Design the lid over a winch's ratchet. The datum is the ratchet's axis, x toward the boom, y up, heights from the frame's rim. The rim is 88 × 68 mm with 8 mm corners, centred at x = 10. Four bosses on a 72 × 52 mm pattern about the same centre rise 6 mm and take 4.8 × 16 mm tapping screws. Inside turn a wheel of 29 mm radius, up to 11 mm high, and on the axis a 20 mm shaft head, up to 14.4 mm. A pawl swings on a 5 mm pin at (33, 20). The pin stands 16 mm high, and the pawl, 6 mm wide, rests on a face 5.3 mm high. The lid must steady the pin's outer end against 250 N and keep the pawl from sliding off. It must do the same for a leaf spring on a post 11.7 mm high at (41.5, -16.4). Spray and sun; 12,000 a year.

The lid is a bearing as well as a guard, because it holds one end of the pawl's pin. That calls for something stiff that can be moulded in one shot: 30% glass-filled nylon with a 2.5 mm wall.

Most of it is 15 mm deep. Only the shaft's head and the pin need more, so two low domes rise there to 18.5 mm. The pin sits in a 5.1 mm blind hole and is held over 4.2 mm of its length: 250/(5 × 4.2) = 12 MPa. Bosses round the pin and over the spring's post reach down to 11.8 mm, which leaves the pawl 0.5 mm of play.

Each screw's head is sunk in a 10 mm recess and bears on 3.5 mm of nylon, so 12.5 mm of the 16 mm screw is left for the frame. The 5.2 mm holes leave the pin free to locate the lid.

The part in CadQuery (millimetres):

```python
"""Cover. The origin is on the ratchet's axis at the frame's rim, and the brief's heights run toward -Z."""

from math import radians, tan
import cadquery as cq

DRAFT = 0.6
SPINDLE_HEAD = (20, 3.5)
PAWL_AT, PAWL_R, PAWL_W, PAWL_SEAT, PAWL_PIN = (33, 20), 5, 6, 43.3, (5, 20)
LEAF_AT = (41.5, -16.4)
COVER_X, COVER_PITCH, COVER_R, COVER_WALL = 10, (72, 52), 8, 2.5
COVER_SEAT, COVER_BOSS, COVER_SCREW_SEAT, COVER_TOP, COVER_DOME = 38, 44, 47.5, 53, 56.5
COVER_SCREWS = [(COVER_X + x * COVER_PITCH[0] / 2, y * COVER_PITCH[1] / 2) for x in (-1, 1) for y in (-1, 1)]


def turned(points):
    """A solid of revolution about Z through (r, z)."""
    return cq.Workplane("XZ").polyline(points).close().revolve(360, (0, 0, 0), (0, 1, 0))


def peg(d, z0, z1, draft=DRAFT):
    """A drafted boss or core pin, d across at z0 and narrower at z1."""
    return turned([(0, z0), (d / 2, z0), (d / 2 - abs(z1 - z0) * tan(radians(draft)), z1), (0, z1)])


def pegs(points, *size):
    """The same peg at each of the points."""
    solid = peg(*size).val()
    return cq.Workplane("XY").pushPoints(points).eachpoint(lambda loc: solid.moved(loc), True)


def cover_outline(inset=0):
    width, height = (pitch + 2 * (COVER_R - inset) for pitch in COVER_PITCH)
    return cq.Sketch().rect(width, height).vertices().fillet(COVER_R - inset)


def cover_block(height, inset=0, taper=1):
    """The outline drawn down from z = 0, narrowing by the taper."""
    end = cover_outline(inset + height * tan(radians(taper)))
    return (
        cq.Workplane("XY", origin=(COVER_X, 0, 0))
        .placeSketch(cover_outline(inset), end.moved(cq.Location(cq.Vector(0, 0, -height))))
        .loft()
    )


depth, dome, inside = COVER_TOP - COVER_SEAT, COVER_DOME - COVER_SEAT, COVER_SEAT - COVER_TOP + COVER_WALL

result = (
    cover_block(depth)
    .faces("<Z").edges().fillet(2)
    .union(peg(SPINDLE_HEAD[0] + 11, -depth, -dome, 20))
    .union(pegs([PAWL_AT], 2 * PAWL_R + 1, -depth, -dome, 20))
    .cut(cover_block(-inside, COVER_WALL))
    .cut(peg(SPINDLE_HEAD[0] + 7, inside, COVER_WALL - dome, 20))
    .union(pegs(COVER_SCREWS, 13, inside, COVER_SEAT - COVER_BOSS))
    .cut(pegs(COVER_SCREWS, 10, -depth, COVER_SEAT - COVER_SCREW_SEAT))
    .cut(pegs(COVER_SCREWS, 5.2, -depth, 0, 0))
    .union(pegs([PAWL_AT, LEAF_AT], 2 * PAWL_R - 1, inside, COVER_SEAT - PAWL_SEAT - PAWL_W - 0.5))
    .cut(pegs([PAWL_AT], PAWL_PIN[0] + 0.1, 0, COVER_WALL - dome - 0.3, 0))
)
```
